Three thumb keys for the handle of a hair straightener, to be fitted between its shell and its circuit board. Millimetres: x from the hinge axis, z from the plane between the arms toward the thumb.

The board's top is at z 9.2. It carries switches at x −65.5, −53 and −40.5, y 0, each 4.3 high, with 0.25 travel at 1.6 N. Above each, the shell has a round hole 8 across; the hollow around it bottoms at z 18.1, and the keys should end level with that.

The shell also offers two pegs, 1.8 across, at x −59.25 and −46.75, y 8.4. They start from shoulders at z 14.6 and reach down to z 11.8.

A key should work at 1 to 3 N in all, must not rattle out, and may not press its neighbour. The shell is painted champagne, and the keys should match. 100,000 sets a year.

One moulding with three keys on springy arms saves handling and needs no separate return springs. It is injection moulded in flame-retardant PA6, left unfilled so that the arms bend easily, and painted to match the shell.

A rail at y 8.4 joins the keys. Two feet, 5.4 mm tall, exactly span the space from the board to the shell's shoulders, and their 2 mm bores take the pegs, so the board traps the strip.

Each arm is 1.4 mm wide and 0.8 mm thick. It has to bend only 0.55 mm: 0.3 mm of play above the switch and 0.25 mm of travel. It adds a few tenths of a newton to the switch's 1.6 N, about 2 N in all.

The caps are 7 mm across, which leaves 0.5 mm all round in the holes. They are hollow, with a 2 mm stem over each switch.

The part in FreeCAD (millimetres):

```python
"""Key strip."""

from math import radians, tan

import FreeCAD as App
import Part
from FreeCAD import Vector

DRAFT = 1
KEYS = [(-53 + 12.5 * k, 0) for k in (-1, 0, 1)]
KEY_D = 7
KEY_TOP = 18.1
BOARD_T = 1.6
BOARD_Z = 7.6
BOARD_TOP = BOARD_Z + BOARD_T
SWITCH_H = 4.3
KEY_PLAY = 0.3
KEY_Z, KEY_ARM_T, RAIL_Y, RAIL_W = BOARD_TOP + SWITCH_H + KEY_PLAY, 0.8, 8.4, 2
RAIL_PEGS = [((a[0] + b[0]) / 2, RAIL_Y) for a, b in zip(KEYS, KEYS[1:])]


def grown(size, root, tip, draft=DRAFT):
    """The size at the root of a drafted feature that has this size at its tip."""
    return size + 2 * abs(tip - root) * tan(radians(draft))


def post(places, d, root, tip, draft=DRAFT):
    """Round bosses or holes along z, d across at the tip."""
    height = abs(tip - root)
    axis = Vector(0, 0, 1 if tip > root else -1)
    if draft:
        r = grown(d, root, tip, draft) / 2
        return [Part.makeCone(r, d / 2, height, Vector(x, y, root), axis) for x, y in places]
    return [Part.makeCylinder(d / 2, height, Vector(x, y, root), axis) for x, y in places]


def rectangle(x, y, z, length, width, r=0):
    """A rectangular wire centred on x, y at height z, with corner radius r."""
    a, b = length / 2 - r, width / 2 - r
    corners = [Vector(x + i * a, y + j * b, z) for i, j in ((1, 1), (-1, 1), (-1, -1), (1, -1))]
    if not r:
        return Part.makePolygon(corners + corners[:1])
    arcs = [
        Part.makeCircle(r, corner, Vector(0, 0, 1), 90 * i, 90 * i + 90)
        for i, corner in enumerate(corners)
    ]
    edges = []
    for arc, following in zip(arcs, arcs[1:] + arcs[:1]):
        start = arc.valueAt(arc.LastParameter)
        end = following.valueAt(following.FirstParameter)
        edges += [arc, Part.makeLine(start, end)]
    return Part.Wire(edges)


def block(x0, x1, width, root, tip, y=0, r=0, draft=DRAFT):
    """A rib, pad or pocket along z, with these sizes at the tip."""
    x = (x0 + x1) / 2
    root_r = grown(2 * r, root, tip, draft) / 2 if r else 0
    root_wire = rectangle(
        x, y, root, grown(x1 - x0, root, tip, draft), grown(width, root, tip, draft), root_r
    )
    tip_wire = rectangle(x, y, tip, x1 - x0, width, r)
    return Part.makeLoft([root_wire, tip_wire], True, True)


top = KEY_Z + KEY_ARM_T
strip = block(KEYS[0][0] - 1.5, KEYS[2][0] + 1.5, RAIL_W, top, top - 1.6, y=RAIL_Y, r=0.5)
for x, _ in KEYS:
    strip = strip.fuse(block(x - 0.7, x + 0.7, RAIL_Y, top, KEY_Z, y=RAIL_Y / 2))  # the springy arms
strip = strip.multiFuse(post(KEYS, KEY_D, KEY_Z, KEY_TOP)).removeSplitter()
rims = [e for e in strip.Edges if all(abs(p.z - KEY_TOP) < 1e-4 for p in e.discretize(5))]
strip = strip.makeFillet(0.5, rims)

strip = strip.cut(Part.makeCompound(post(KEYS, KEY_D - 2.4, KEY_Z, KEY_TOP - 1.4)))
strip = strip.multiFuse(
    post(KEYS, 2, KEY_TOP - 1.4, KEY_Z)  # stems over the switches
    + post(RAIL_PEGS, 4.1, top, BOARD_TOP)  # feet that stand on the board
)
strip = strip.cut(Part.makeCompound(post(RAIL_PEGS, 2, top, BOARD_TOP, draft=0)))

result = strip.removeSplitter()
Part.show(result)
```
